The shaft links a gear motor's coupling to the piston carrier of a small metering pump. It turns the carrier and presses it forward, but must let it tilt so that its seal lies flat. The datum is the pivot point in the carrier, with distances measured rearward.

The carrier offers a 5 mm hole with a 140° cone at its floor and a slot 2.05 mm wide and 3.5 mm deep across its rear face, which lies at 2 mm; a 2 × 8 mm cross pin is available. A fixed cam with a 9 mm bore lies from 2.7 to 9 mm. Two 6 × 15 × 5 bearings sit side by side from 11.2 mm, and a spring pushes them forward with 70 N. The coupling's 6 mm bore runs from 36.1 to 43.1 mm, with an M4 set screw at 39.6. Torque is 0.2 N m running and 1.6 at stall. Annual quantity 60.

Drive and tilt have to pass through one small end, so the shaft ends in a ball of 4.97 mm with the cross pin pressed through its centre. The ball pushes in the cone, the pin turns in the slot, and neither resists a small tilt.

The weakest section is there. With the pin hole taken out, about 16 mm³ of torsion modulus remains: 1,600 / 16 = 100 MPa of shear at stall, which 303 bears. It also turns easily.

Behind the ball the shaft grows to 7.5 mm and passes the cam with 0.75 mm all round. That step ends at 11.2 mm as a shoulder, where the first bearing's inner ring hands over the 70 N. The bearing seat is 6 mm for a press fit. The tail is 0.03 mm smaller, so bearings and coupling slide over it, and a 6 mm long flat takes the set screw.

CAD program (build123d, mm):

```python
"""Pump shaft."""

from build123d import *

PRESS = 0.02  # a pressed dowel's hole is reamed this much under size
SLIP = 0.03  # a sliding or locating fit, taken off the shaft
LEAD_IN = 0.5
EDGE = 0.3
SPIGOT_L = 12
TAIL_D = 6
TAIL_END = 27
TAIL_FLAT = 2.5
TAIL_FLAT_L = 6
BEARING_W = 5  # 696
HEAD_Y = 2
FACE_DEPTH = 8
BARREL_Y = HEAD_Y - FACE_DEPTH
BARREL_L = 9
SEAL_PLATE_Y, SEAL_PLATE_T = BARREL_Y + BARREL_L, 3
CARRIER_Y = SEAL_PLATE_Y + SEAL_PLATE_T
CARRIER_L = 17
BALL_Y = CARRIER_Y + CARRIER_L - 2
BALL_SEAT_D = 5
NECK = 7.5
NECK_Z = 3
BALL_R = (BALL_SEAT_D - SLIP) / 2
CROSS_PIN = 2
CAM_Y = CARRIER_Y + 24
WEB_L = 1.5
BEARING_FLOAT = 0.7
PUMP_BEARING_Y = CAM_Y + WEB_L + BEARING_FLOAT
WAVE_L = 6.4
RETAINER_Y = PUMP_BEARING_Y + 2 * BEARING_W + WAVE_L
PUMP_BELL_Y = RETAINER_Y - SPIGOT_L
DOWN = (Align.CENTER, Align.CENTER, Align.MAX)


def facing(point, way, across=None):
    """A place at point whose z runs along way."""
    return Plane(point, x_dir=across, z_dir=way).location


def chamfered(profile):
    """The corners of a profile; a third number chamfers that corner."""
    points = []
    for before, (r, z, *size), after in zip(profile[-1:] + profile, profile, profile[1:] + profile[:1]):
        corner = Vector(r, z)
        ends = [corner + (Vector(*p[:2]) - corner).normalized() * size[0] for p in (before, after)] if size else [corner]
        points += [(p.X, p.Y) for p in ends]
    return points


def drill(place, d, depth):
    """A flat-ended hole into the face at place, whose z points out of the metal."""
    with Locations(place):
        Cylinder(d / 2, depth, align=DOWN, mode=Mode.SUBTRACT)


def tail(start, length):
    """The end of a driven shaft, which takes its coupling."""
    return [((TAIL_D - SLIP) / 2, start), ((TAIL_D - SLIP) / 2, length, LEAD_IN), (0, length)]


def tail_flat(length):
    with Locations((0, TAIL_FLAT, length)):
        Box(TAIL_D, 1, TAIL_FLAT_L, align=(Align.CENTER, Align.MIN, Align.MAX), mode=Mode.SUBTRACT)


PUMP_SHAFT_L = PUMP_BELL_Y + TAIL_END - BALL_Y
PUMP_JOURNAL_Z = (PUMP_BEARING_Y - BALL_Y, PUMP_BEARING_Y + 2 * BEARING_W + 1 - BALL_Y)
PUMP_SHAFT_PROFILE = [(0, 0), (BALL_R, 0), (BALL_R, NECK_Z), (NECK / 2, NECK_Z, EDGE), (NECK / 2, PUMP_JOURNAL_Z[0]),
                      (TAIL_D / 2, PUMP_JOURNAL_Z[0]), (TAIL_D / 2, PUMP_JOURNAL_Z[1]), *tail(PUMP_JOURNAL_Z[1] + LEAD_IN, PUMP_SHAFT_L)]

with BuildPart() as part:
    with BuildSketch(Plane.XZ):
        with BuildLine():
            Polyline(*chamfered(PUMP_SHAFT_PROFILE)[1:], (0, -BALL_R))
            CenterArc((0, 0), BALL_R, -90, 90)
        make_face()
    revolve(axis=Axis.Z)
    drill(facing((TAIL_D / 2, 0, 0), (1, 0, 0)), CROSS_PIN - PRESS, TAIL_D)
    tail_flat(PUMP_SHAFT_L)

result = part.part
```
